The half of a toy robot's right thigh that faces the pelvis. In mm from the hip: x down, y forward, z from the thigh's seam to the pelvis.

- Drive hub: 11.4 × 9 at z 15.2, corners 2.6, tapering 0.6° a side, lower end turned 6° rearward.
- A fixed 4 mm rod, 21 behind and 6.2 above the hip. The leg swings ±6.9° and must stop on it just beyond.
- A link hangs from that rod, 9 wide, 6.4 thick, its bar at y −13.8 ±0.75; steady it.
- Shin pegs 5 at (47, −13.5) and (47, 6.5), tips z 10.2, shoulders z 13.4.
- Outer half: y −24 to 23.5 at the hip, −21 to 12.2 at x 60.5, plus a round lobe, 26 across, at (−3.5, −24.3) over the link's upper eye; its screw, 2.6, at (55, 1).
- Pelvis at z 15.7 by the hip, z 7 at x −22.
- Loads: 280 N at the hub's mouth, 240 N on the stop.
- 100,000 yearly.

Everything that enters this half comes along z, so it is an ABS shell, 1.5 mm thick, from a two-plate tool.

The hub sits in a keyed socket with 0.06 mm of play a side and a flared mouth. The socket's own wall, 1.5 mm, runs down to the seam, so the 280 N is spread into the shell.

The rod passes through a slot whose ends are the leg's stops, 0.2 mm beyond the stride. A bare wall would be a thin stop for 240 N, so a collar deepens the slot to 9 mm. It ends 0.4 mm above the link and guides it on that side. Two forks, at x 20 and 38, leave the link only the room its shift needs.

The shin's pegs press into 4.91 mm bores, 3.2 mm deep. The face is 15 mm high at the hip and falls to 6 mm at x −22, to follow the pelvis. A boss with a spigot takes the screw and locates the outer half.

CAD program (build123d, mm):

```python
"""Thigh inner right. The functions draw it with z toward the pelvis, as in the brief; the last line mirrors it, so in the result the pelvis is at negative z."""

import math
from bisect import bisect
from functools import cache
from itertools import accumulate
from build123d import *

def oblong(x0, x1, y0, y1, radius=0):
    return [(x0, y0, radius), (x1, y0, radius), (x1, y1, radius), (x0, y1, radius)]


LEG_Y = 35  # middle of a leg from the middle of the robot
LEAN = 6  # the torso leans forward on the hips
WALL = 1.5
RIB = 1.0  # at its tip
DRAFT, FINE = 1, 0.6  # degrees on walls; on ribs, bosses and pins
TALL = 70  # higher than any shell
PLAY = 0.1  # a side, between mouldings
FIRM = 0.09
LEAD = 0.3  # the lead-in chamfer of a peg or bore
PILOT, CLEAR, BOSS, WELL, COLUMN, SEAT = 2.1, 2.8, 5.5, 5.6, 8.2, 3
SPIGOT, SPIGOT_H = 4.4, 1.5  # on each boss: it locates the other half
THIGH = [(-24, -4, 5, 6, 3), (-22, -10, 10.5, 9.5, 3.2), (-17, -17, 17, 13, 3.6), (-9, -22.5, 22, 16, 4), (0, -24, 23.5, 17, 4),
         (12, -23.5, 21.5, 17, 4), (25, -23, 18, 16.2, 4), (38, -22, 15.5, 15.1, 4), (60.5, -21, 12.2, 14.5, 4)]
THIGH_INNER = (3.5, 6, 10.5, 14, 15, 15, 14.9, 14.5, 14)  # the tops of those rows toward the pelvis
LOBE, LOBE_D, LOBE_OUT, LOBE_IN = (-3.5, -24.3), 26, 6.5, 12.6  # covers the link's upper eye
THIGH_PANEL = oblong(26, 39, -23.8, -21.5)
THIGH_SCREWS = [(55, 1, 0, 12)]
THIGH_PEGS, THIGH_PEG, THIGH_SOCKET = [(47, -13.5), (47, 6.5)], 5, (10.2, 13.4)  # the shin's pegs, pressed into sockets in the thigh up to their shoulders
HIP_RING, HIP_RING_DEPTH = 10, 3  # a recess round the hip's screw
HIP_SEAT, HIP_FLOOR = 10, 1.8  # the lever's hub ends here, inside the outer half
LINK_AT = (-21.5, 4)  # the levelling link's upper pivot from the hip: forward, up, measured along the torso before it leans
LINK_W = 9
LINK_T = 6.4
LINK_BOW = 7.2
LINK_FORKS = (20, 38)
LINK_GAP = 0.4
LINK_ROD = 4
HIP_OVERRUN = 0.2  # of the link rod in the thigh's slot, from the end of the stride to the hip's stop
CRANK_Y = 25
CRANK_R = 3
HUB = 11.4
HUB_FLAT = 9
HUB_SHOULDER = 19.8
SWING = [end * math.degrees(math.asin(CRANK_R / CRANK_Y)) for end in (-1, 1)]  # of each leg


def tan(degrees):
    return math.tan(math.radians(degrees))


def polar(radius, degrees):
    return radius * math.cos(math.radians(degrees)), radius * math.sin(math.radians(degrees))


def outline(points, z=0, inset=0):
    """A closed wire at height z through corners (x, y) or (x, y, radius), drawn in by inset."""
    spots = [Vector(p[0], p[1], z) for p in points]
    way = math.copysign(1, sum(a.cross(b).Z for a, b in zip(spots, spots[1:] + spots[:1])))
    corners = []
    for k, p in enumerate(spots):
        a, b = (p - spots[k - 1]).normalized(), (spots[(k + 1) % len(spots)] - p).normalized()
        turn, along = a.cross(b).Z, 1 + a.dot(b)
        p = p + Vector(0, 0, way).cross(a + b) * (inset / along)
        radius = max(points[k][2] - inset * math.copysign(1, turn * way), 0.2) if points[k][2:] and points[k][2] else 0
        reach = radius * abs(turn) / along
        corners.append([p - a * reach, p + (b - a).normalized() * (math.hypot(radius, reach) - radius), p + b * reach] if radius else [p])
    edges = []
    for corner, following in zip(corners, corners[1:] + corners[:1]):
        edges += [Edge.make_three_point_arc(*corner)] if corner[1:] else []
        edges.append(Edge.make_line(corner[-1], following[0]))
    return Wire(edges)


def pad(points, z0, z1, draft=DRAFT, bevel=0, inset=0, blend=0):
    """An outline extruded from z0 to z1. It narrows upward by draft (widens, if negative); its top edge has a bevel or a blend."""
    levels = [(z0, 0), (z1 - bevel, 0), (z1, bevel)] if bevel else [(z0, 0), (z1, 0)]
    solid = Solid.make_loft([outline(points, z, inset + more + (z - z0) * tan(draft)) for z, more in levels], ruled=True)
    return solid.fillet(blend, solid.faces().sort_by(Axis.Z)[-1].edges()) if blend else solid


def rib(x0, x1, y0, y1, tip=0):
    """A rib that hangs from a shell's roof down to tip."""
    return pad(oblong(x0, x1, y0, y1), tip, TALL, -FINE)


def post(x, y, d, z0, z1, draft=FINE):
    plane, top = Plane((x, y, z0)).rotated((0, 0, 37)), d / 2 - (z1 - z0) * tan(draft)
    return Solid.make_cone(d / 2, top, z1 - z0, plane) if draft else Solid.make_cylinder(d / 2, z1 - z0, plane)


def stud(x, y, d, z0, z1, blend=None):
    """A post with a blended top edge; without a blend named, a rivet's dome."""
    solid = post(x, y, d + 2 * (z1 - z0) * tan(DRAFT), z0, z1, DRAFT)
    return solid.fillet(blend or 0.44 * d, solid.faces().sort_by(Axis.Z)[-1].edges())


def roll(profile, origin=(0, 0, 0), axis=(1, 0, 0)):
    """Points (along, radius) revolved about a level axis."""
    origin, axis = Vector(origin), Vector(axis)
    rim = [(profile[0][0], 0), *profile, (profile[-1][0], 0)]
    return Solid.revolve(Face(Wire.make_polygon([origin + axis * s - Vector(0, 0, r) for s, r in rim])), 360, Axis(origin, axis))


def spun(x, y, profile):
    """Points (z, radius) revolved about an upright axis."""
    return Pos(x, y) * Rot(0, 0, 37) * Rot(0, -90, 0) * roll(profile)


def peg(x, y, d, tip, root):
    """A straight peg with a lead-in at its tip."""
    return spun(x, y, [(tip, d / 2 - LEAD), (tip + math.copysign(LEAD, root - tip), d / 2), (root, d / 2)])


def bore(x, y, d, mouth, floor, lead=LEAD):
    """A straight hole with a lead-in at its mouth."""
    way = math.copysign(1, floor - mouth)
    return spun(x, y, [(mouth - way * 0.1, d / 2 + lead + 0.1), (mouth + way * lead, d / 2), (floor, d / 2)])


def row_at(rows, x):
    """(y0, y1, top, n) at x, on curves that pass through the rows and never overshoot them."""
    x = min(max(x, rows[0][0]), rows[-1][0])
    k = min(bisect([r[0] for r in rows], x), len(rows) - 1) - 1
    rates = [[(v - u) / (b[0] - a[0]) for u, v in zip(a[1:], b[1:])] for a, b in zip(rows, rows[1:])]
    slopes = [rates[0], *([2 * p * q / (p + q) if p * q > 0 else 0 for p, q in zip(a, b)] for a, b in zip(rates, rates[1:])), rates[-1]]
    h = rows[k + 1][0] - rows[k][0]
    t = (x - rows[k][0]) / h
    return [(1 + 2 * t) * (1 - t) ** 2 * a + t * (1 - t) ** 2 * h * p + t * t * (3 - 2 * t) * b + t * t * (t - 1) * h * q
            for a, b, p, q in zip(rows[k][1:], rows[k + 1][1:], slopes[k], slopes[k + 1])]


def section(x, y0, y1, top, n, lean, tilt=0):
    """An arch across x, from just under the parting to top. n: 2 an ellipse, 3 full, 6 nearly square. Its sides lean in, and its plane tilts."""
    y, half, high = (y0 + y1) / 2, (y1 - y0) / 2, top + 0.5
    lean = min(lean * high, 0.5 * half)
    turns = [k * math.pi / 200 for k in range(201)]
    rise = [math.sin(t) ** (2 / n) if 0 < k < 200 else 0 for k, t in enumerate(turns)]
    fine = [((half - lean * r) * math.copysign(abs(math.cos(t)) ** (2 / n), math.cos(t)), high * r) for t, r in zip(turns, rise)]
    run = [0, *accumulate(math.dist(a, b) for a, b in zip(fine, fine[1:]))]
    spots = [(bisect(run, s := run[-1] * k / 16) - 1, s) for k in range(1, 16)]
    points = [fine[0], *([a + (b - a) * (s - run[i]) / (run[i + 1] - run[i]) for a, b in zip(fine[i], fine[i + 1])] for i, s in spots), fine[-1]]
    points = [Vector(x + tilt * h, y + v, h - 0.5) for v, h in points]
    ways = [Vector(way * high * tilt, -lean, way * high).normalized() * (run[-1] / 16) for way in (1, -1)]
    return Wire([Edge.make_spline(points, ways, parameters=list(range(17)), scale=False), Edge.make_line(points[-1], points[0])])


def body(rows, wall=0, past=(False, False), count=14):
    """A smooth half body along x through rows (x, y0, y1, top, n). With wall, the room inside it, which runs past the ends named."""
    x0, x1 = rows[0][0] + (-1 if past[0] else wall), rows[-1][0] - (-1 if past[1] else wall)

    def inside(x):
        near = [(row_at(rows, x + wall * t / 4), wall * math.sqrt(1 - t * t / 16)) for t in (range(-4, 5) if wall else [0])]
        return x, max(r[0] + w for r, w in near), min(r[1] - w for r, w in near), min(r[2] - w for r, w in near), row_at(rows, x)[3]

    fine = [r for k in range(121) if (r := inside(x0 + (x1 - x0) * k / 120))[2] - r[1] > 2 and r[3] > 0.8]
    run = [0, *accumulate(math.hypot(b[0] - a[0], max(abs(v - u) for u, v in zip(a[1:4], b[1:4]))) for a, b in zip(fine, fine[1:]))]
    spots = [(min(bisect(run, s := run[-1] * k / (count - 1)), len(run) - 1) - 1, s) for k in range(count)]
    even = [inside(fine[i][0] + (fine[i + 1][0] - fine[i][0]) * (s - run[i]) / (run[i + 1] - run[i])) for i, s in spots]
    tilts = [tan(DRAFT) * (1 - 2 * (r[0] - x0) / (x1 - x0)) for r in even]
    return Solid.make_loft([section(*r, tan(1.5 * DRAFT), tilt) for r, tilt in zip(even, tilts)])


def surface(rows, x, y):
    """How high a body is at (x, y)."""
    y0, y1, top, n = row_at(rows, x)
    return top * (1 - abs((2 * y - y0 - y1) / (y1 - y0)) ** n) ** (1 / n)


def parting():
    """The core's steel under the parting plane."""
    return Solid.make_box(400, 400, 60, Plane((-200, -200, -60)))


def wells(screws):
    """Cut from the skin of the half that the screws go in by."""
    return [s for x, y, low, _ in screws for s in (post(x, y, WELL, SEAT - low, TALL, -FINE), post(x, y, CLEAR, -low - 1, SEAT - low + 1, 0))]


def columns(screws):
    """The walls round those wells, each with a socket for the boss's spigot."""
    return [post(x, y, COLUMN, -low, TALL, -FINE) - bore(x, y, SPIGOT + 2 * PLAY, -low, SPIGOT_H - low) for x, y, low, _ in screws]


def bosses(screws):
    """Screw bosses of the other half, with spigot and pilot hole."""
    return [post(x, y, BOSS, low, TALL, -FINE) + peg(x, y, SPIGOT, low - SPIGOT_H, low + 1) - post(x, y, PILOT, low - 2, low + deep)
        for x, y, low, deep in screws]


def stock():
    """Plastic under the parting plane, from which pockets in the core form spigots, pegs and lugs."""
    return Solid.make_box(380, 380, 55, Plane((-190, -190, -55.2)))


def hollowed(skin, core, *slides):
    with BuildPart() as shell:
        add(skin)
        add(core, mode=Mode.SUBTRACT)
        for slide in slides:
            add(slide, mode=Mode.SUBTRACT)
    return shell.part


def link_offset():
    """From hip or ankle to the link's pivots: forward, up."""
    place = Vector(LINK_AT[0], 0, LINK_AT[1]).rotate(Axis.Y, LEAN)
    return place.X, place.Z


def hip_key(y, play=0):
    """The lever's keyed hub at y from the robot's middle, as an outline."""
    less = (y - HUB_SHOULDER) * tan(FINE) - play
    return oblong(-HUB / 2 + less, HUB / 2 - less, -HUB_FLAT / 2 + less, HUB_FLAT / 2 - less, 2.6)


def rod_slot():
    """The link rod swings in this slot of the inner half, whose ends are the hip's stops; a collar lines it. Both."""
    back, up = link_offset()
    radius, across = math.hypot(back, up), LINK_ROD / 2 + 0.25
    along = polar(radius, SWING[1])[1] + LINK_ROD / 2 + HIP_OVERRUN
    slot = oblong(radius - PLAY - across, radius - PLAY + across, -along, along, across - 0.05)
    turn = Rot(0, 0, math.degrees(math.atan2(back, -up)))
    return turn * pad(slot, -1, 20, FINE, inset=-(LOBE_IN + 1) * tan(FINE)), turn * pad(slot, LINK_T / 2 + LINK_GAP, TALL, -FINE, inset=-1.3)


def link_forks():
    """They brace the link sideways, and leave it only the room that the stride needs.."""
    back, up = link_offset()
    middle, half = back + LINK_BOW, LINK_W / 2 + polar(up, SWING[1])[1] + LINK_GAP
    return [rib(x - RIB / 2, x + RIB / 2, -30, middle + half + 3)
        - pad(oblong(x - 2, x + 2, middle - half, middle + half), -1, LINK_T / 2 + LINK_GAP, 2, inset=-0.1) for x in LINK_FORKS]


@cache
def thigh_half(outer):
    rows = THIGH if outer else [(x, y0, y1, top, n) for (x, y0, y1, _, n), top in zip(THIGH, THIGH_INNER)]
    lobe, (low, face), (slot, collar) = LOBE_OUT if outer else LOBE_IN, THIGH_SOCKET, rod_slot()
    keyed = Rot(0, 0, -LEAN)
    with BuildPart() as skin:
        add(body(rows, count=16))
        add([stud(*LOBE, LOBE_D, -1, lobe, 1.2), pad(THIGH_PANEL, -1, 7), stock()])
        add([cut for x, y in THIGH_PEGS for cut in (post(x, y, THIGH_PEG + 2.6, face, 20, -DRAFT), bore(x, y, THIGH_PEG - FIRM, face, low - 1))],
            mode=Mode.SUBTRACT)
        if outer:
            add([*wells([(0, 0, SEAT - HIP_SEAT - HIP_FLOOR, 0), *THIGH_SCREWS]), post(0, 0, HIP_RING, surface(rows, 0, 0) - HIP_RING_DEPTH, 20, -DRAFT)],
                mode=Mode.SUBTRACT)
        else:
            add([keyed * pad(hip_key(LEG_Y, PLAY / 2), -0.7, 20, -FINE), keyed * pad(hip_key(LEG_Y - 14, PLAY / 4), 14, 16, -30)], mode=Mode.SUBTRACT)
    with BuildPart() as core:
        add([parting(), body(rows, WALL, (False, True), 16), post(*LOBE, LOBE_D - 2 * WALL, -1, lobe - WALL, DRAFT)])
        add([*link_forks(), *(post(x, y, THIGH_PEG + 3.2, low, TALL, -FINE) for x, y in THIGH_PEGS)], mode=Mode.SUBTRACT)
        add(keyed * pad(hip_key(HUB_SHOULDER), 0, TALL, -FINE, inset=-1.4), mode=Mode.SUBTRACT)  # socket for the lever's hub
        add(columns(THIGH_SCREWS) if outer else bosses(THIGH_SCREWS), mode=Mode.SUBTRACT)
        if outer:
            add([keyed * pad(hip_key(LEG_Y - 1, PLAY / 2), -1, HIP_SEAT, FINE), keyed * pad(hip_key(LEG_Y, 2 * LEAD), -LEAD, 2 * LEAD, 45)])
        else:
            add(collar, mode=Mode.SUBTRACT)
            add(slot)
    return skin.part, core.part


@cache
def make_thigh_inner_left():
    return hollowed(*thigh_half(False))


result = mirror(make_thigh_inner_left(), Plane.XY)
```
